At the tail of a battery pack, this piece holds a charger module behind an 18650 cell and ties the pack to a deck. Datum: the cell's axis and the insulated face of its plus end, y to the rear. The button is 6.6 mm across and stands out 1 mm. The module is 16 by 25 by 1 mm with 2.6 mm of parts on top; its socket, 4 mm off the middle, and its switch face rearward, and its screw holes are 10 mm apart, 3 mm from its front edge. A plus strip reaches its top and a 4 mm wide minus strip its underside, and the two must never meet. Two 1.5 mm wires leave rearward. A shrunk sleeve, 18.4 mm inside, covers all. The deck's rear face is at y 25, from 9.7 to 16.9 mm below the axis, with screw holes 7 mm apart at 13.3 mm. Plugging in pushes with up to 35 N. Shrinking and charging warm it. 200 a year.

The strips are kept apart by the body itself. The module lies on a bed 1.9 mm under the axis; the plus strip runs over it. The minus strip comes in from the side through a well, behind a wall about 6 mm thick, 4.5 mm where the button's recess enters it.

The body is round, 18.4 mm across, where it meets the cell, and becomes oval towards the rear. It is open above the module for assembly, except for a 3 mm collar that supports the sleeve's end. The bed is turned 65 degrees about the axis. A groove under the module holds the two wires.

A 4 mm flange closes the sleeve, with a window for socket and switch, and runs down into a lug 14 mm wide. The turned bed puts the socket 3.5 mm below the axis, so a push of 35 N acts 6.2 mm above the deck's edge and bends the lug with 217 N mm / 37 mm³ = 6 MPa.

It is printed solid on the flange, so the layers run along the lug. PETG softens later than PLA; the shrinking still needs a test.

The part in build123d (millimetres):

```python
"""Module carrier. A bed for the power module, which also parts the two tabs; its flange closes the sleeve, and its lug holds the pack's tail on the deck. Here y counts from the cell's minus end, so the brief's datum lies at y 68.05."""

from build123d import *

CLEAR = 0.2  # a side, where a print takes another part
LEAD_IN = 0.3
FLOOR = 2  # with FOOT_T, the deck's thickness
HORN_SCREW = (1.7, 5, 3.2, 1.4)
LINTEL_SCREW = (2.2, 9.5, 4.4, 1.1)
PILOT = {1.4: 1.1, 1.7: 1.35, 2: 1.6, 2.2: 1.75}
THROUGH = {1.4: 1.7, 1.7: 1.9, 2: 2.2, 2.2: 2.4, 2.5: 2.8}
FOOT_T = 5.2
DECK_T = FOOT_T + FLOOR
CELL_D, CELL_L, CELL_TIP = 18.4, 69, 1.2  # 18650 with its protection cap
SLEEVE_T = 0.5
PACK_R = CELL_D / 2 + SLEEVE_T
TAIL_TWIST = -65
TAIL_FROM, TAIL_OVAL, TAIL_END, TAIL_HALF = 78, 88, 93, 7.5  # the tail is round up to the first y and oval from the second
RING_BORE = 8
RING_T = 0.25
SHOULDER_Y = CELL_L - CELL_TIP
MODULE_W = 16
MODULE_L = 25
MODULE_T = 1
MODULE_HOLES = [(-5, 3), (5, 3)]
SWITCH_X = -4.4
CARRIER_Y = SHOULDER_Y + RING_T
BED = 1.9  # under the pack's axis
COLLAR_L, FLANGE_T, WINDOW_H = 3, 4, 4
PACK_END = TAIL_END + FLANGE_T
MODULE_Y = PACK_END - MODULE_L
WELL, WELL_Y = (6, 6), 74  # the minus tab reaches the module's underside here, behind a wall
LEAD_WAY = (3.2, 15, 1.6)  # the battery lead lies in it, held down by the module
LUG_W = 14
LUG_SCREW_PITCH = 7
IN_TAIL = Location((0, MODULE_Y, 0), (0, -TAIL_TWIST, 0)) * Pos(0, 0, MODULE_T / 2 - BED)
LUG_HEADS = [Location((side * LUG_SCREW_PITCH / 2, PACK_END, -PACK_R - DECK_T / 2), (-90, 0, 0)) for side in (-1, 1)]


def across_pack(y, twist, x=0, z=0):
    """A plane across the pack, its x turned up by twist."""
    return Plane((x, y, z), x_dir=Vector(1, 0, 0).rotate(Axis.Y, -twist), z_dir=(0, -1, 0))


def tail_form(less, start):
    """The pack from start to its flange, less a wall: round, and oval at the end."""
    with BuildPart() as form:
        for y in (start, TAIL_FROM):
            with BuildSketch(across_pack(y, TAIL_TWIST)):
                Circle(PACK_R - less)
        for y in (TAIL_OVAL, TAIL_END):
            with BuildSketch(across_pack(y, TAIL_TWIST)):
                Ellipse(PACK_R - less, TAIL_HALF - less)
        loft(ruled=True)
    return form.part


body = tail_form(SLEEVE_T, CARRIER_Y)
front, from_bed = across_pack(CARRIER_Y, TAIL_TWIST), (Align.CENTER, Align.MIN)
with BuildPart() as carrier:
    add(body)
    # Open over the module, but for a collar under the sleeve's end
    for height, end in ((CELL_D, TAIL_END - COLLAR_L), (WINDOW_H, TAIL_END)):
        with BuildSketch(front):
            with Locations((0, -BED)):
                Rectangle(2 * CELL_D, height, align=from_bed)
        extrude(amount=CARRIER_Y - end, mode=Mode.SUBTRACT)
    # Flange and lug, with the window in which socket and switch stand
    with BuildSketch(across_pack(TAIL_END, 0)) as flange:
        Rectangle(LUG_W, PACK_R + DECK_T, align=(Align.CENTER, Align.MAX))
        fillet(flange.vertices().group_by(Axis.Y)[0], DECK_T / 4)
        Ellipse(PACK_R, TAIL_HALF, rotation=TAIL_TWIST)
        with Locations(Rot(0, 0, TAIL_TWIST) * Pos(0, -BED)):
            Rectangle(MODULE_W + 2 * CLEAR, WINDOW_H, align=from_bed, mode=Mode.SUBTRACT)
    extrude(amount=-FLANGE_T)
    chamfer(carrier.faces().sort_by(Axis.Y)[-1].edges(), LEAD_IN)
    with Locations(*LUG_HEADS):
        CounterSinkHole(THROUGH[LINTEL_SCREW[0]] / 2, LINTEL_SCREW[2] / 2, FLANGE_T, 90)
    # Room for the cell's button
    with Locations(front):
        Hole(RING_BORE / 2, CELL_TIP + CLEAR)
    # Well for the minus tab, way of the battery lead, and the module's screws
    with Locations(IN_TAIL * Pos(0, 0, -MODULE_T / 2)):
        with Locations((0, WELL_Y - MODULE_Y)):
            Box(*WELL, PACK_R, align=(Align.CENTER, Align.MIN, Align.MAX), mode=Mode.SUBTRACT)
        with Locations((SWITCH_X, MODULE_L)):
            Box(*LEAD_WAY, align=(Align.CENTER, Align.MAX, Align.MAX), mode=Mode.SUBTRACT)
        with Locations(*MODULE_HOLES):
            Hole(PILOT[HORN_SCREW[0]] / 2, PACK_R)

result = carrier.part
```
